We're building a light forearm for a small humanoid: three folded cross webs held between a front and a rear plate. Design the plate; both are the same, and a year takes twenty.

Measure from the elbow axis, down the arm. The webs' faces are at 32, 95 and 164 mm. Each has a flange 14 mm deep running away from the elbow, 30 mm wide, flat from 3.9 mm past the web's face. The flanges have 2.2 mm holes 9.5 mm past that face, at 9.5 mm either side of the centre line and one on it. Over the flanges the webs measure 42.2 mm.

The elbow servo stalls at 2.3 N m, and a hand of 0.1 kg may be fitted to the last web later. Keep the weight down, since the shoulder has to lift it.

The two plates work as the skins of a beam. Stall puts 2.3 / 0.044 = 52 N of push and pull into them, about 1 MPa. Between the webs each plate also bends on its own. Stall means 14 N at the last web, 7 N per plate, and over the 55 mm between flanges that gives about 11 MPa in 1.9 mm sheet. So a plain flat strip of laser-cut 5052 will do, with no folded edges.

It is 30 mm wide like the webs. It starts 36 mm from the elbow, where the first flange becomes flat. Any higher the bend curves away from it, so that more plate would bear on nothing and only add weight. It ends at 181 mm, 3 mm past the last flange, with 3 mm corners.

Six 2.2 mm holes take M2 screws and nuts, two at each web. Two 3.2 mm holes lie over the middle holes of the two webs farther from the elbow.

The part in build123d (millimetres):

```python
"""Forearm plate."""

from build123d import *

T = 1.9  # the 2 mm sheet in the shop's gauge
CLEAR = {2: 2.2, 2.5: 2.7, 3: 3.2}
FORK_REACH = 32
FOREARM = 181
FOREARM_W = 30
FOREARM_START = 36
WEBS = (FORK_REACH, 95, 164)
WEB_ROW = 9.5
WEB_SCREW_X = 9.5


def both(points):
    """The points and their mirror images across x = 0."""
    return [(s * x, y) for x, y in points for s in (1, -1)]


def band(width, y0, y1, r=0, mode=Mode.ADD):
    """A rectangle about x = 0 from y0 to y1, with corner radius r."""
    with Locations((0, (y0 + y1) / 2)):
        return RectangleRounded(width, abs(y1 - y0), r, mode=mode) if r else Rectangle(width, abs(y1 - y0), mode=mode)


def holes(points, d):
    with Locations(*points):
        Circle(d / 2, mode=Mode.SUBTRACT)


FOREARM_SCREWS = both([(WEB_SCREW_X, -z - WEB_ROW) for z in WEBS])

with BuildPart() as plate:
    with BuildSketch():
        band(FOREARM_W, -FOREARM_START, -FOREARM, 3)
        holes(FOREARM_SCREWS, CLEAR[2])
        holes([(0, -z - WEB_ROW) for z in WEBS[1:]], CLEAR[3])
    extrude(amount=T)

result = plate.part
```
